- Lets a 0.5 ml microtube ride in a centrifuge hole made for 1.5 ml tubes. Drops in and lifts out by hand.
- Hole: 11.0 mm diameter, axis leaning 35° from the spin axis, with a flat seat at its mouth in a recess 14.4 mm across.
- Small tube: 7.9 mm body, hangs by its rim; full, about 1 g, with its centre 29 mm from the spin axis at 12,000 rpm. That is 46 N outward: 38 N across the hole and 26 N along it.
- Autoclaved at 121 °C and wiped with ethanol.
- 80,000 a year, eight to a machine.

Autoclaving at 121 °C rules out ABS and polystyrene; polypropylene bears it, and moulds cheaply in these numbers.

The piece is a plain sleeve, 12 mm long. Its 10.8 mm outside leaves 0.1 mm a side in the hole, and its 8.1 mm bore leaves 0.1 mm a side round the tube, so both slide freely. Bore and outside both widen by about 0.2 mm toward the top, which keeps the wall at 1.25 mm; it is pressed against the hole and hardly bends.

A 14 mm flange, 1.2 mm thick, rests on the seat and takes the 26 N along the hole. The bore has a small lead-in at the top to guide the tube. The outside narrows by 0.2 mm toward the bottom, which gives draft and helps it into the hole. The mould parts at the flange and has no undercuts.

CAD program (build123d, mm):

```python
"""Adapter."""

from build123d import *

tube_d = 10.8
adapter_flange, adapter_l, adapter_lip, adapter_bore = 14, 12, 1.2, 8.1  # hole for 0.5 ml microtubes


def turned(*profile, arc=360, towards=0):
    """A profile of (radius, height) revolved about Z, over an arc that is centred on a bearing."""
    with BuildPart() as ring:
        with BuildSketch(Plane.XZ.rotated((0, 0, towards - arc / 2))):
            with BuildLine():
                Polyline(*profile, close=True)
            make_face()
        revolve(revolution_arc=arc)
    return ring.part


r = adapter_bore / 2
with BuildPart() as adapter:
    add(turned((r, 0), (tube_d / 2 - 0.1, 0), (tube_d / 2, adapter_l - adapter_lip), (adapter_flange / 2, adapter_l - adapter_lip),
               (adapter_flange / 2, adapter_l), (r + 0.6, adapter_l), (r + 0.11, adapter_l - 0.5)))

result = adapter.part
```
